Please design the lower body shell of our quadcopter, 30,000 a year; it also carries the battery door. Origin on the floor under the craft's centre, x to the rear.

The frame above ends at z 20.7, 18 mm to each side from x -22 to 22, tapering to 8.5 at x -40.5 and 9.7 at x 37.5. The outline's corners are rounded to 18 mm at x ±22 and to 5 mm at the ends. Its bosses, 3.2 mm wide at x ±12, y ±12.8, end at z 19.7 and take 1.4 mm screws with 2.7 × 1.2 mm heads. Frame ribs 1.05 thick, down to z 18.4, cross the outline at x -35.2 and 31.3, leaning 12° and 20° toward the middle.

The cell, 20.5 mm wide, leaves downward. The door fills x -32.7 to 23 at full width, z 15.4 to 16.3, with a rim up to z 18.55. Its front hooks and its 9 mm latch at x 26.7 catch at z 16.75. A fall puts 28 N on the door.

This is a shallow ABS tray, injection moulded, with walls of about 1.1 mm and a 0.9 mm floor. Its outline follows the frame's at the seam, where a 0.2 mm chamfer turns any mismatch into a neat line.

Between x -32.85 and 23.15 the floor is left out for the door. What remains at each end gives the hooks and the latch an edge at z 16.6. A notch 9.4 mm wide takes the latch, and a round cut-out in its edge lets a nail reach it.

Four lugs reach in from the side walls to the frame's bosses. Each has a 0.5 mm deep socket that locates the boss, and an apron that hangs lower than the screw's head, so the cell can't rub on it. The lugs' undersides are at z 18.7, just over the door's rim. The mould reaches them through the door's opening, so it needs no slides. Elsewhere the wall's inner face leans inward by 2° toward its lower edge; under a lug, that would catch the mould by 0.08 mm. So the patch under each lug leans 1° the other way from the same lower edge; this thickens the wall by 0.13 mm at the lug and still clears the door's rim. Slots 1.35 mm wide pass the frame's ribs.

The model, in CadQuery:

```python
"""Belly."""

import math
import cadquery as cq

AXIS_X = 43
AXIS_Y = 41  # half the track
WALL, DRAFT, PLAY = 0.9, 1, 0.15  # mouldings hold 0.1
FRONT, REAR = -1, 1
LEFT, RIGHT = -1, 1
CORNERS = [(FRONT, LEFT), (FRONT, RIGHT), (REAR, RIGHT), (REAR, LEFT)]
ARM_AT = {FRONT: 78, REAR: 110}  # the way of the frame's ribs, in degrees from +x about the left rotors; the right side mirrors them
RIM_R, RIM_IN = 32, 28.45
KEEL_Z = 18.4
KEEL_T = 1.05
KEEL_OFF = 1.43
HULL = [(-40.5, 8.5, 5), (-22, 18, 18), (22, 18, 18), (37.5, 9.7, 5)]
SEAM_Z = 20.7
SEAM_CHAMFER = 0.2
BELLY_Z = 15.7
DOOR_Z = 15.4
DOOR_X1 = 23
DOOR_X0 = -32.7
NAIL_W = 5
DOOR_LATCH_W = 9
DOOR_LATCH_X = 26.7
CELL_W = 20.5
CELL_PLAY = 0.3
BOSS_X, BOSS_Y, BOSS_D, BOSS_Z, LUG_W, LUG_T, APRON_T, APRON_H = 12, 12.8, 3.2, 19.7, 5.2, 1, 1.5, 1.45
BOSSES = [(sx * BOSS_X, sy * BOSS_Y) for sx, sy in CORNERS]
SCREW_HOLE = 1.7


def corner(end, side, azimuth=0):
    """A rotor's axis on the floor, turned to an azimuth of the left side or to its mirror image."""
    return cq.Location(cq.Vector(end * AXIS_X, side * AXIS_Y, 0), cq.Vector(0, 0, 1), -side * azimuth)


def block(x0, x1, width, z0, z1, draft=DRAFT, y=0):
    """A block that is x0 to x1 long and so wide at z0, and narrows toward z1."""
    return (
        cq.Workplane("XY", origin=((x0 + x1) / 2, y, z0))
        .rect(x1 - x0, width)
        .extrude(z1 - z0, taper=draft)
    )


def plan(corners, inset):
    """An outline symmetric about y = 0, from its corners (x, half width, radius)."""
    points = [cq.Vector(x, -y, 0) for x, y, _ in corners] + [cq.Vector(x, y, 0) for x, y, _ in corners[::-1]]
    outline = cq.Face.makeFromWires(cq.Wire.makePolygon(points, close=True))
    for x, _, radius in corners:
        outline = outline.fillet2D(radius, [v for v in outline.Vertices() if abs(v.X - x) < 1e-4])
    return outline.outerWire().offset2D(-inset)[0]


def hull_body(inset, z0, z1, draft=DRAFT):
    """The hull's plan, set in at z0 and narrowing toward z1."""
    start = plan(HULL, inset).translate(cq.Vector(0, 0, z0))
    end = plan(HULL, inset + abs(z1 - z0) * math.tan(math.radians(draft))).translate(cq.Vector(0, 0, z1))
    return cq.Workplane(obj=cq.Solid.makeLoft([start, end], True))


def along_keel(end, side):
    """The centre line of a keel, one of the frame's ribs."""
    return corner(end, side, ARM_AT[end]) * cq.Location(cq.Vector(0, -end * side * KEEL_OFF, 0))


def keel_notches():
    """Where the keels pass through the belly's wall."""
    notch = block(RIM_IN - 2, RIM_R + 3, KEEL_T + 2 * PLAY, KEEL_Z - PLAY, SEAM_Z + 1, -DRAFT).val()
    return [cq.Workplane(obj=notch.moved(along_keel(*c))) for c in CORNERS]


def make_belly():
    floor, opening = BELLY_Z + WALL, (DOOR_X0 - PLAY, DOOR_X1 + PLAY)
    belly = (
        hull_body(0.08, SEAM_Z, BELLY_Z, 2)
        .faces("<Z").edges().fillet(1)
        .faces(">Z").edges().chamfer(SEAM_CHAMFER)
        .cut(hull_body(1.2, SEAM_Z, floor, 2))
    )
    # The door's opening, with notches for its latch and for the nail that opens it
    belly = (
        belly
        .cut(block(*opening, 50, BELLY_Z - 1, DOOR_Z + WALL, 0))
        .cut(hull_body(1.2, SEAM_Z, BELLY_Z, 2).intersect(block(*opening, 50, BELLY_Z, SEAM_Z, 0)))
        .cut(block(DOOR_X1, DOOR_LATCH_X + PLAY, DOOR_LATCH_W + 0.4, BELLY_Z - 1, floor + 1, 0))
        .cut(cq.Workplane("XY", origin=(DOOR_LATCH_X - 0.2, 0, floor)).circle(NAIL_W / 2).extrude(1.5, both=True))
    )
    for notch in keel_notches():
        belly = belly.cut(notch)
    # Lugs, each with a socket for a boss of the frame and an apron that keeps the cell off the screw's head
    inner, outer = CELL_W / 2 + CELL_PLAY, HULL[1][1] - 0.7
    for x, y in BOSSES:
        belly = belly.union(
            block(x - LUG_W / 2, x + LUG_W / 2, outer - inner, BOSS_Z - LUG_T, BOSS_Z + 0.5, 0, math.copysign((inner + outer) / 2, y))
        ).union(
            block(x - LUG_W / 2, x + LUG_W / 2, APRON_T, BOSS_Z - LUG_T - APRON_H, BOSS_Z - LUG_T, 0, math.copysign(inner + APRON_T / 2, y))
        )
    # Under the lugs the wall's inner face leans the other way from its lower edge, so that it releases the mould's lower half
    edge, under = DOOR_Z + WALL, BOSS_Z - LUG_T
    hollow = hull_body(1.2 + (SEAM_Z - edge) * math.tan(math.radians(2)), edge, under)
    for x in (-BOSS_X, BOSS_X):
        belly = belly.union(block(x - LUG_W / 2, x + LUG_W / 2, 2 * outer, edge, under, 0).cut(hollow))
    bosses = cq.Workplane("XY", origin=(0, 0, BOSS_Z)).pushPoints(BOSSES)
    heads = cq.Workplane("XY", origin=(0, 0, BELLY_Z)).pushPoints(BOSSES)
    return (
        belly
        .cut(bosses.circle(BOSS_D / 2 + 0.1).extrude(1))
        .cut(
            cq.Workplane("XY", origin=(0, 0, BOSS_Z))
            .pushPoints(BOSSES)
            .circle(SCREW_HOLE / 2)
            .extrude(2, both=True)
        )
        .cut(heads.circle(BOSS_D / 2 - 0.1).extrude(BOSS_Z - LUG_T - BELLY_Z))
    )


result = make_belly()
```
